A rehabilitation glove closes by wrapping one wing of its cuff over the other. This part sits on the inner face of the upper wing and grips the loop-faced cloth of the lower one.

- Wing laid flat: x runs inward from its outer edge, y up from its lowest corner. Edge corners (x, y, radius) in mm: (77, 69, 35), (0, 57, 23), (0, 6, 26), (42, 0, 50), (95, 16, 35).
- A binding covers the outermost 5 mm of that edge.
- The wing bends between x = 75 and x = 87; keep off that strip.
- The cloth under the part is 3 mm thick and stretches.
- Load: a tug of 25 N on the air hose, in shear.
- Worn on skin-warm cloth, opened and closed daily.
- 20,000 a year.

The grip should be as large as the wing allows, because hands differ and the wings overlap differently on each. I therefore let the outline follow the wing's edge about 7 mm inside it. That leaves about 2 mm beside the binding, so the two are not sewn on top of each other. The inner side stops at x = 63, 12 mm before the bend.

The result is about 55 x 50 mm, or some 2,300 mm². A 25 N tug then shears the hooks with 25 / 2,300 = 0.011 MPa.

It is hook tape 1 mm thick, cut flat on a steel-rule die, which makes the odd outline no dearer than a rectangle. The outer corners have radii of 18 and 20 mm to run with the wing. The two inner ones are only broken, at 1.5 mm.

CAD program (FreeCAD, mm):

```python
"""Hook patch, its hooks toward +Z. The wing's outer edge lies at x = -141 and its lowest corner at y = 1,
so the brief's x is x + 141 here, and its y is y - 1."""

import FreeCAD as App
import Part
from FreeCAD import Vector

HOOK_T = 1
HOOK_OUTLINE = [(-83, 59.5, 1.5), (-134, 52, 18), (-134, 13, 20), (-99, 8, 40), (-78, 15, 1.5)]


def blank(corners, thickness):
    """A flat blank from its corners and their radii."""
    points = [Vector(x, y, -thickness / 2) for x, y, radius in corners]
    outline = Part.makePolygon(points + points[:1])
    solid = Part.Face(outline).extrude(Vector(0, 0, thickness))
    for x, y, radius in corners:
        if radius:
            corner = [e for e in solid.Edges if e.CenterOfMass.distanceToPoint(Vector(x, y, 0)) < 0.001]
            solid = solid.makeFillet(radius, corner)
    return solid


patch = blank(HOOK_OUTLINE, HOOK_T)

result = patch
Part.show(result)
```
